Please design the holder that backs up five contact sleeves in a 415 V, 60 A outdoor connector. In mm, z runs forward from the rear face of the housing's shoulder, whose opening is 57.3.

- Sleeves: on a 36.5 circle, 72° apart, earth lowest. Their terminals run back from z 0: four 17 across and 28 long, earth 19 and 37. Each narrows by 3 over its front 3, and has a flat 1.5 deep along its last 8, facing anticlockwise from the front.
- Wiring: an 8.5 bore, 2.5 nearer the axis; two M8 screws driven from outside, at z -11 and -21.5.
- Carrier ahead: central pilot hole for a 4.2 screw, head 8.
- Room: 64 across to z -6.5, then 62 to z -45.

A plug pushes with 275 N. Poles need 5.5 clearance and 6.3 creepage, in flame-retardant insulation. -25 to 40 °C; 10,000 a year.

Because it holds live metal, this part is moulded in flame-retardant PA6 V0. Each terminal has its own pocket, 0.3 mm wider than the sleeve at its floor. Pocket and outside taper together, which keeps the outer wall near 2.6 mm.

A step beside each pocket's floor meets the sleeve's flat, so the terminal screws stay facing their slots. The slots run out through the rear end, where they are 9.5 mm wide. A key can reach the screws, and the mould pulls straight without slides. Behind each pocket a funnel narrows from 13.1 to 9.1 mm to lead the conductor in.

A flange 63.4 mm across and 3 mm thick bears on the housing's shoulder. The plug's push ends under the central screw's head: 275 N on 34 mm² is about 8 MPa.

Creepage calls for two ridges on the front face. Earth and phase shoulders stand 21.45 - 8 - 7 = 6.45 mm apart, but the tapered terminals come nearer the wall between pockets, and over a plain wall play can take the path, with the gap on each side, down to 2.6 + 1.5 + 1.4 = 5.5 mm, 0.8 short of the 6.3. So the two walls beside the earth pocket each carry a ridge, midway between the pockets, 1.2 mm wide, 2 high and 10 long. The path is then about 7.3 mm over the ridge and 7.8 round its ends. The carrier would land on the ridges, so its designer is asked for a slot centred over each, 3 mm wide, 2.3 deep and 11 long.

The part in build123d (millimetres):

```python
"""Retainer."""

from math import radians, tan
from build123d import *

WALL = 3
PLAY = 0.3
LEAST_DRAFT = 0.5
SLOPE = tan(radians(LEAST_DRAFT))
PIN_D = 8
EARTH_PIN_D = 10
PITCH_R = 36.5 / 2
EARTH_ANGLE = 270
POLE_STEP = 72
SPIGOT_R = 35
CENTRE_D = 4.2
SLEEVE_L, EARTH_SLEEVE_L, TERMINAL_L, EARTH_TERMINAL_L = 51, 59, 28, 37
OVER_GROOVE, OVER_LIP, OVER_TUBE, OVER_SHANK, OVER_SHOULDER, OVER_TERMINAL = OUTSIDE = 2, 2.4, 3, 3.7, 6, 9
WIRE_BORE = 8.5
WIRE_OFFSET = 2.5
CLAMP_D = 8
FLAT_DEPTH, FLAT_L = 1.5, 8  # the flat that keys a sleeve in the retainer
RIDGE_W, RIDGE_H, RIDGE_L, RIDGE_R = 1.2, 2, 10, 14.8  # creepage ridges beside the earth pocket, and their middle's distance from the axis
EARTH_SIZES, PHASE_SIZES = (EARTH_PIN_D, EARTH_SLEEVE_L, EARTH_TERMINAL_L), (PIN_D, SLEEVE_L, TERMINAL_L)
POLES = [(EARTH_ANGLE, *EARTH_SIZES), *[(EARTH_ANGLE + POLE_STEP * k, *PHASE_SIZES) for k in range(1, 5)]]
SIDE = Plane((0, 0, 0), x_dir=(0, 0, 1), z_dir=(-1, 0, 0))  # sketches of (along, up)


def turned(*points):
    """A solid of revolution about z from (radius, z) corners."""
    with BuildPart() as body:
        with BuildSketch(Plane.XZ):
            Polygon(*points, align=None)
        revolve(axis=Axis.Z)
    return body.part


def tapered(r, z0, z1, draft=LEAST_DRAFT):
    """A round core or boss of radius r at z0, with draft toward z1."""
    return turned((0, z0), (r, z0), (r - tan(radians(draft)) * abs(z1 - z0), z1), (0, z1))


def drafted(sketch, z0, z1, draft=LEAST_DRAFT):
    """The sketch at z0, extruded with draft toward z1."""
    way = Vector(0, 0, z1 - z0)
    prisms = [Solid.extrude(face, way) for face in sketch.faces()]
    solids = [prism.draft(prism.faces().sort_by(Axis.Z)[1:-1], Plane((0, 0, 0), z_dir=way), draft) for prism in prisms]
    return Pos(0, 0, z0) * (Part() + solids)


def pole(angle):
    """The place of a contact; its x points outward."""
    return Rot(Z=angle) * Pos(PITCH_R, 0)


def terminal_pocket(pin, tail):
    """The room of a sleeve's terminal in the retainer, with a key for its flat."""
    depth, r = tail + PLAY, (pin + OVER_TERMINAL + PLAY) / 2
    with BuildPart() as pocket:
        add(tapered(r + SLOPE * depth, 0, -depth))
        with BuildSketch(SIDE):
            Polygon((-depth, r - FLAT_DEPTH), (FLAT_L - 2 - depth, r - FLAT_DEPTH + 0.1), (FLAT_L - depth, r + 1), (-depth, r + 1), align=None)
        extrude(amount=r, both=True, mode=Mode.SUBTRACT)
    return pocket.part


entry = WIRE_BORE / 2 + PLAY
with BuildSketch() as slot:
    Rectangle(14, CLAMP_D + 1.5, align=(Align.MIN, Align.CENTER))
with BuildSketch() as ridge:
    Rectangle(RIDGE_L, RIDGE_W)
with BuildPart() as retainer:
    add(tapered(SPIGOT_R - WALL - PLAY, 0, -WALL))
    for angle, pin, _, tail in POLES:
        add(pole(angle) * tapered((pin + OVER_TERMINAL) / 2 + WALL, -WALL, -tail - PLAY - WALL))
    # Ridges midway between the earth pocket and its neighbours, which the carrier's slots clear
    for side in (-1, 1):
        with Locations(Rot(Z=EARTH_ANGLE + side * POLE_STEP / 2) * Pos(RIDGE_R, side * (EARTH_PIN_D - PIN_D) / 4)):
            add(drafted(ridge.sketch, 0, RIDGE_H))
    # Pockets, wire funnels and slots for the screws
    for angle, pin, _, tail in POLES:
        floor, end = -tail - PLAY, -tail - PLAY - WALL
        with Locations(pole(angle)):
            add(terminal_pocket(pin, tail), mode=Mode.SUBTRACT)
            add(drafted(slot.sketch, end, -WALL), mode=Mode.SUBTRACT)
            with Locations((-WIRE_OFFSET, 0)):
                add(turned((0, floor), (entry, floor), (entry + 0.1, floor - 1), (entry + 2, end), (0, end)), mode=Mode.SUBTRACT)
    Hole((CENTRE_D + PLAY) / 2)

result = retainer.part
```
